This is the 2 mm hex key of a folding bicycle multi-tool: it swings on a 5.9 mm pivot sleeve between thin steel washers 12 mm across, and friction on its two sides holds it at any angle. The tip must be that of a 2 mm key to ISO 2936, never over size and at most 0.06 mm under, and carry 0.8 N m; another pivot's stack leaves 45 mm of length from the pivot's axis. The shop stocks hexagon wire in 0.1 mm steps and can grind wire only after bending it, the tool is used in rain, and 100,000 keys are made a year.

One piece of hexagon wire makes both shank and eye, so no joint has to carry the torque. Wire of 2.0 mm would be oversize once plated. The next step down, 1.9 mm, takes 0.03 mm of nickel on each face and ends at 1.96 mm.

Torsion at 0.8 N m is 800 / (0.189 x 1.9³) = 617 MPa. Steel 42CrMo4 hardened to 52 HRC yields at about 850 MPa in shear.

The wire is curled soft through 275 degrees, which leaves the eye open enough for its end to clear the shank. Two flats face the washers, giving friction a flat to work on, and the plated eye has about 0.25 mm of play on the sleeve.

The tip is 35 mm from the pivot. Its chamfer is ground after curling, so that it finds the socket.

CAD program (CadQuery, mm):

```python
"""Hex key 2. Like all tools: the pivot is the y axis, and the shank runs above it toward +x."""

from math import cos, radians
import cadquery as cq

PIVOT_HOLE = 6
EYE_PLAY, CURL = 0.1, 275
HEX_KEYS = {2: 35, 2.5: 38, 3: 42, 4: 36, 5: 44, 6: 29}  # ISO 2936 size: length
KEY_UNDER = 0.1
KEY_CHAMFER = 0.08  # x the size


def corners(across_flats):
    return across_flats / cos(radians(30))


def eye_radius(depth):
    """Centre line of a wire of that depth, curled round the pivot."""
    return (PIVOT_HOLE + EYE_PLAY + depth) / 2


size = 2

r, length = eye_radius(corners(size)), HEX_KEYS[size]
rim, face = corners(size) / 2, size / 2 - KEY_CHAMFER * size

# The hexagon stands over the pivot, with a corner up
section = cq.Plane(origin=(0, 0, r), xDir=(0, 0, 1), normal=(1, 0, 0))
shank = cq.Workplane(section).polygon(6, corners(size - KEY_UNDER)).extrude(length)
eye = (
    cq.Workplane(section)
    .polygon(6, corners(size - KEY_UNDER))
    .revolve(CURL, (-r, 0, 0), (-r, 1, 0))
)

# The chamfer of the key's tip
tip = (
    cq.Workplane("XZ", origin=(0, 0, r))
    .polyline([(length - rim + face, rim), (length, face), (length, size)])
    .close()
    .revolve(360, (0, 0, 0), (1, 0, 0))
)

result = shank.union(eye).cut(tip)
```
